The piston of a 63 mm air cylinder needs a soft disc on each face for the last contact with the cap. It has to stand 3.74 kN for as long as the air stays on.

The disc sits on a neck 24 mm across and 3 mm long, between the piston's face and a shoulder 30 mm across. It should stay there without glue.

It lands on two flat rings of the cap, on the same axis: one from 36 to 44 mm in diameter, the other from 55 to 61 mm. Between them is an open pocket. When the stroke reverses, air comes out round the 30 mm shoulder and must reach the piston's face while the disc is still pressed on the cap. Allow at least 80 mm² for it.

Indoors, -10 to 60 °C, with a trace of grease. 20,000 a year.

A flat shape of one thickness can be cut from strip with a steel-rule die, so the disc is plain 3 mm polyurethane of 90 Shore A, 60 mm across with a 24 mm hole.

Six slots, 8 mm wide, run in from the rim to a 30 mm circle. They start right where the air comes out. Inside the cap's 36 mm mouth each slot opens about 16 mm², so the six give 97 mm² against the 80 asked for; further out they widen to 6 x 8 x 3 = 144 mm². Inside them an unbroken ring from 24 to 30 mm remains, and the shoulder traps it.

The slots cost bearing area. About 310 mm² is left on the inner ring of the cap and 330 mm² on the outer, so 3,740 N presses with 5.8 MPa. The slots' corners at the rim are rounded to 1 mm.

CAD program (build123d, mm):

```python
"""Bumper. It bears on the two flat rings of the cap; the slots let the air onto the piston meanwhile."""

from math import hypot
from build123d import *

BUMPER_T, BUMPER_D, BUMPER_SLOTS, BUMPER_SLOT_W = 3, 60, 6, 8  # 90 Shore A
PLUNGER_D = 30
NECK_D = 24

with BuildPart() as part:
    with BuildSketch() as outline:
        Circle(BUMPER_D / 2)
        with PolarLocations(BUMPER_D / 2, BUMPER_SLOTS):
            SlotOverall(BUMPER_D - PLUNGER_D, BUMPER_SLOT_W, mode=Mode.SUBTRACT)
        fillet([v for v in outline.vertices() if hypot(v.X, v.Y) > BUMPER_D / 2 - 0.1], 1)
        Circle(NECK_D / 2, mode=Mode.SUBTRACT)
    extrude(amount=BUMPER_T)

result = part.part
```
